A control cabinet in a clean room has a service opening in its right side, 780 mm wide and 758 mm high above the sill, and needs a keyed cover that one technician can lift off; 150 are made a year. Measured from the sill's top and the opening's middle, a cam lock (double-D 19.3 x 16.1 mm, flats horizontal) sits 731 mm up, two 17 mm long rubber bumpers press on the inside 743 mm up and 300 mm to each side, and 4 mm pilot pins drop into two sill slots, 600 mm apart, 5.5 mm across and centred 11.5 mm behind the flush outer face. The bumpers stand on a rail 18 mm behind that face, the unlocked cover tilts out 5 degrees on its lower edge, a hand may lean on it with 100 N, and it is wiped with diluted isopropanol.

The cover must fill a large opening, stay stiff under a hand and still be liftable. I fold it from 2 mm DC01 sheet, laser cut and powder coated for wiping. At 776 x 755 mm it leaves 2 mm at each side and 3 mm above for weld distortion and paint. It weighs about (776 x 755 + 3062 x 15) x 2 x 7.85e-6 = 9.9 kg.

All four edges fold back 17 mm, which stiffens the face. The lower fold is also the foot on the sill and takes the pins. The upper fold ends 1 mm short of the rail, so the bumpers, squeezed from 17 to 16 mm, touch first.

The pin holes lie 11 mm behind the face. That leaves the pins 0.25 mm of play outward and 1.25 mm inward, the way they swing when the panel tilts. The bends stop 4 mm before each corner so that they don't collide. The lock hole's flats keep the lock from turning with the key.

CAD program (CadQuery, mm):

```python
"""Side panel. The origin is the middle of its outer face, 377.5 mm above the sill's top; y points up and z outward.
SIDE_LOCK_Z counts from the floor, 35 mm below the sill's top."""

import cadquery as cq

T, R = 2, 2  # thickness and inner bend radius
BEND = R + T
STUD_HOLE = 4
DEPTH, HEIGHT, FLOOR_GAP = 820, 813, 15
RIM = 20
PANEL_W, PANEL_H, PANEL_D = DEPTH - 2 * RIM - 4, HEIGHT - FLOOR_GAP - 2 * RIM - 3, 17
PANEL_PINS = 600
PIN_IN = 11
SIDE_LOCK_Z = 766
LOCK_HOLE, LOCK_FLATS = 19.3, 16.1  # standard double-D hole of a 3/4 in cam lock

SIDE_LOCK_Y = SIDE_LOCK_Z - (FLOOR_GAP + RIM + PANEL_H / 2)


def channel(across, along, depth):
    """A face at z = 0 with its two edges along y folded back."""
    length = along - 2 * BEND
    base = cq.Workplane("XY", origin=(0, 0, -depth))
    outer = base.box(across, length, depth, centered=(True, True, False)).edges("|Y and >Z").fillet(BEND)
    inner = base.box(across - 2 * T, length, depth - T, centered=(True, True, False)).edges("|Y and >Z").fillet(R)
    flanges = base.rarray(across - T, 1, 2, 1).rect(T, along - 2 * (T + 0.3)).extrude(depth - BEND)
    return outer.cut(inner).union(flanges)


def pan(width, height, depth):  # reliefs at the corners
    """A face at z = 0 with four edges folded back, and closed corners."""
    sides = channel(width, height, depth)
    ends = channel(height, width, depth).rotate((0, 0, 0), (0, 0, 1), 90)
    return sides.union(ends)


def double_d(diameter, flats):
    return (
        cq.Workplane("XY")
        .circle(diameter / 2)
        .extrude(-T)
        .intersect(cq.Workplane("XY").rect(diameter, flats).extrude(-T))
    )


lock_hole = double_d(LOCK_HOLE, LOCK_FLATS).translate((0, SIDE_LOCK_Y, 0))
pin_holes = (
    cq.Workplane("XZ", origin=(0, -PANEL_H / 2, 0))
    .pushPoints([(s * PANEL_PINS / 2, -PIN_IN) for s in (-1, 1)])
    .circle(STUD_HOLE / 2)
    .extrude(-T)
)

result = pan(PANEL_W, PANEL_H, PANEL_D).cut(lock_hole).cut(pin_holes)
```
